This lid closes the battery case of a toy drone; we need 100,000 a year.

Datum: the middle of the tray's front edge, on its rim; x sideways, y aft, z up. The tray is 33 mm wide outside, with 0.9 mm walls and front corners cut by 2 mm. Its own tail wall starts at y = 77.15. A charger board, 31 mm wide, lies at y = 1 to 13 with its top at z = -3.3, and the lid must hold it down. The connector on it, x = ±5 and up to z = 0.7, needs an open front. The board's micro-USB socket looks out to the right (+x), where the tray's rim is open at y = 2.6 to 11.4. The cell is 30 mm wide, y = 14.6 to 76.6, with its top at z = 3.

In the drone, guides pass above at x = ±8.5 to ±9.8, z = 5.55. The gap between deck and guides is 11.55 mm, the case 11.2 mm. Turned over, the pack must be stopped; the deck has openings up to 17 mm long near the mouth. Landing shock is 3.5 N. The case must self-extinguish.

The cell sets the material: flame-retardant ABS, injection moulded, and welded to the tray so that nobody opens it. A flat rim would weld poorly, because nothing on it gathers the ultrasound's heat. So a ridge 0.3 mm high and 0.35 mm wide runs along its middle, wherever it meets the tray's, and melts first. It stops about half a millimetre short of the tail and of the tray's openings for connector and USB socket. The lid sinks 0.3 mm as the ridge melts, which brings the pegs down on the board.

The lid is 5.3 mm high with 0.9 mm walls, which leaves 1.4 mm above the cell. The walls lean 3°. The tail end is open, because the tray closes it, and there the mould's core runs out against the cavity; the lean keeps the steel from scraping. A notch in the front clears the connector.

Four pegs reach 3.3 mm below the rim. They press on the board at its sides and front, and locate the lid inside the tray's walls with 0.08 mm of play.

A rib 1 mm wide and 3 mm high stands on top at x = 5 to 6, clear of the guides. Upside down, the pack is then 14.2 mm high in an 11.55 mm gap. The rib is 21.5 mm long, so it can't drop into a 17 mm opening.

CAD program (CadQuery, mm):

```python
"""Battery lid. The brief's datum lies at (0, -33, 37.5) here; the axes run the same way."""

import math
import cadquery as cq

WALL = 1.0
THIN = 0.9
DRAFT, SHUT_OFF = 0.6, 3  # the edges of windows lean more, where the halves of a mould shut on each other
CORNER_R = 0.5
TAIL_U = 44
PACK_HALF, PACK_U, PACK_W, PACK_SPLIT = 16.5, -33, (31.6, 42.8), 37.5
CHARGER = (31, 12, 0.8)
CHARGER_U = -26
CHARGER_W = 33.4
PEG_X = 6.5
CONTACT_HALF = 5
CONTACT_H = 4
PACK_PLAY = 0.25
PACK_CHAMFER = 2
KEY_X, KEY_LENGTH, KEY_H = 5, 22, 3  # upside down, the pack stops in the mouth on this rib
RIDGE = (0.35, 0.3)  # width, height; it melts in the ultrasonic weld
PACK_END = TAIL_U - 0.1 + PACK_PLAY  # the tray's tail wall starts here


def tan(degrees):
    return math.tan(math.radians(degrees))


def rib(xs, ys, root, tip, draft=DRAFT):
    """A drafted block with the given sizes at its root."""
    length, width = xs[1] - xs[0], ys[1] - ys[0]
    k = abs(tip - root) * tan(draft)
    return (
        cq.Workplane("XY", origin=(sum(xs) / 2, sum(ys) / 2, root))
        .rect(length, width)
        .workplane(offset=tip - root)
        .rect(length - 2 * k, width - 2 * k)
        .loft(ruled=True)
    )


def contact_window():
    """The lid's share of the window; it widens towards the seam."""
    sill = CHARGER_W + CHARGER[2] + CONTACT_H + 0.1
    return rib((-CONTACT_HALF - 0.1, CONTACT_HALF + 0.1), (PACK_U - 1, PACK_U + 2), sill, PACK_SPLIT, draft=-SHUT_OFF)


def pack_outline(end, inset=0.0):
    """The pack's plan at the seam; its nose is chamfered."""
    side, nose, corner = PACK_HALF - inset, PACK_U + inset, PACK_CHAMFER - 0.586 * inset
    half = [(side - corner, nose), (side, nose + corner), (side, end)]
    return half + [(-x, u) for x, u in half[::-1]]


def pack_hull(floor, end, draft, inset=0.0):
    """The skin of one half of the pack, from the seam to its floor; with an inset, the room in it."""
    return (
        cq.Workplane("XY", origin=(0, 0, PACK_SPLIT))
        .polyline(pack_outline(end, inset))
        .close()
        .extrude(floor - PACK_SPLIT - inset, taper=draft)
    )


def pack_half(floor, end, room_end, draft=DRAFT):
    """A tray from the seam to its floor."""
    nose_edge = (0, PACK_U + 0.5 + (floor - PACK_SPLIT) * tan(draft), floor)
    bevel = cq.Workplane(cq.Plane(nose_edge, (1, 0, 0), (0, -1, 1))).rect(40, 10).extrude(5)
    room = pack_hull(floor, room_end, draft, THIN).edges("not <Z").fillet(CORNER_R)
    return pack_hull(floor, end, draft).cut(bevel).cut(room).cut(contact_window())


def weld_ridge():
    """It runs along the middle of the rim, and stops short of the tail and of the tray's openings for connector and USB socket."""
    end, low = PACK_END - 0.55, PACK_SPLIT - RIDGE[1]
    outer, inner = [
        cq.Workplane("XY", origin=(0, 0, PACK_SPLIT))
        .polyline(pack_outline(back, THIN / 2 + side * RIDGE[0] / 2))
        .close()
        .workplane(offset=-RIDGE[1])
        .polyline(pack_outline(back, THIN / 2 + side * 0.02))
        .close()
        .loft(ruled=True)
        for back, side in ((end, -1), (end + 1, 1))
    ]
    return (
        outer.cut(inner)
        .cut(rib((-CONTACT_HALF - 0.8, CONTACT_HALF + 0.8), (PACK_U - 1, PACK_U + 2), low, PACK_SPLIT, draft=SHUT_OFF))
        .cut(rib((PACK_HALF - 2, PACK_HALF + 1), (CHARGER_U - 5, CHARGER_U + 5), low, PACK_SPLIT, draft=SHUT_OFF))
    )


wall, nose, top = PACK_HALF - THIN - 0.08, PACK_U + THIN + 0.08, CHARGER_W + CHARGER[2]
u = CHARGER_U + 5

# the tray's tail wall closes this end
tail = (
    cq.Workplane(cq.Plane((0, PACK_END - 0.05, PACK_SPLIT), (1, 0, 0), (0, 1, tan(DRAFT))))
    .rect(40, 20)
    .extrude(5)
)
lid = pack_half(PACK_W[1], PACK_END + 1, PACK_END + 2, SHUT_OFF).cut(tail)

# pegs at sides and nose hold the board down and locate the lid
pegs = (
    rib((wall - 1.8, wall + 0.4), (u - 0.6, u + 0.6), PACK_W[1] - 0.5, PACK_SPLIT)
    .union(rib((wall - 1.7, wall), (u - 0.53, u + 0.53), PACK_SPLIT, top))
    .union(rib((PEG_X, PEG_X + 1.2), (nose - 0.4, nose + 1.3), PACK_W[1] - 0.5, PACK_SPLIT))
    .union(rib((PEG_X + 0.07, PEG_X + 1.13), (nose, nose + 1.2), PACK_SPLIT, top))
    .mirror("YZ", union=True)
)
key = rib((KEY_X, KEY_X + WALL), (nose + 0.5, nose + KEY_LENGTH), PACK_W[1] - 0.5, PACK_W[1] + KEY_H)

result = lid.union(pegs).union(key).union(weld_ridge())
```
